- Keeps apart the inner rings of two ball bearings inside a gear, and passes on the clamping force of an M10 screw.
- Take the lower bearing's upper face as 0. The upper bearing starts at 6 mm.
- Bearings: 20 x 32 x 7. The inner rings are 23.8 mm across at their faces and stand still. The outer rings turn with the gear.
- Between the bearings the gear's bore is 29 mm, and turns at about 1,700 rpm.
- A pin of 19.98 mm is pushed through last, from above. Until then nothing else holds the spacer, and it must not drop out of line.
- Surroundings: grease.
- Needed: 800 a year.

Two conditions pull against each other. The ends may touch only the inner rings, yet the ring has to be centred by the gear before the pin arrives.

So the ends are 23.8 mm across, like the inner rings, and a rib of 28.6 mm stands between them. The rib leaves 0.2 mm all round in the 29 mm bore, so the spacer can't shift sideways further than that. It is 4 mm wide and stays 1 mm clear of each turning outer ring.

The bore is 20.1 mm with a 0.4 mm lead-in, wider than the 0.2 mm of shift, so the pin finds its way in. The length is the full 6 mm.

It is turned from C45 in a collet and oiled. Steel suits a thin ring that carries the whole clamp.

CAD program (FreeCAD, mm):

```python
"""Idler spacer."""

import FreeCAD as App
import Part
from FreeCAD import Vector


def turned(outside, inside):
    """Revolves a profile about Z. Both lists are (radius, z), from the low end up."""
    points = [Vector(r, 0, z) for r, z in outside + inside[::-1]]
    half = Part.Face(Part.makePolygon(points + points[:1]))
    return half.revolve(Vector(0, 0, 0), Vector(0, 0, 1), 360)


def stepped(z, *steps, lead=0.5):
    """A profile from z up through steps (diameter, top), with a lead-in at both ends; lead is negative in a bore."""
    points = []
    for d, top in steps:
        points += [(d / 2, z), (d / 2, top)]
        z = top
    (r0, z0), (r1, z1), c = points[0], points[-1], abs(lead)
    return [(r0 - lead, z0), (r0, z0 + c), *points[1:-1], (r1, z1 - c), (r1 - lead, z1)] if len(points) > 2 else [
        (r0 - lead, z0), (r0, z0 + c), (r1, z1 - c), (r1 - lead, z1)]


SPACER_SHAPE = (stepped(0, (23.8, 1), (28.6, 5), (23.8, 6), lead=0.2), stepped(0, (20.1, 6), lead=-0.4))  # its rib centres it in the idler until the pin is in


def make_idler_spacer():
    return turned(*SPACER_SHAPE)


result = make_idler_spacer()
Part.show(result)
```
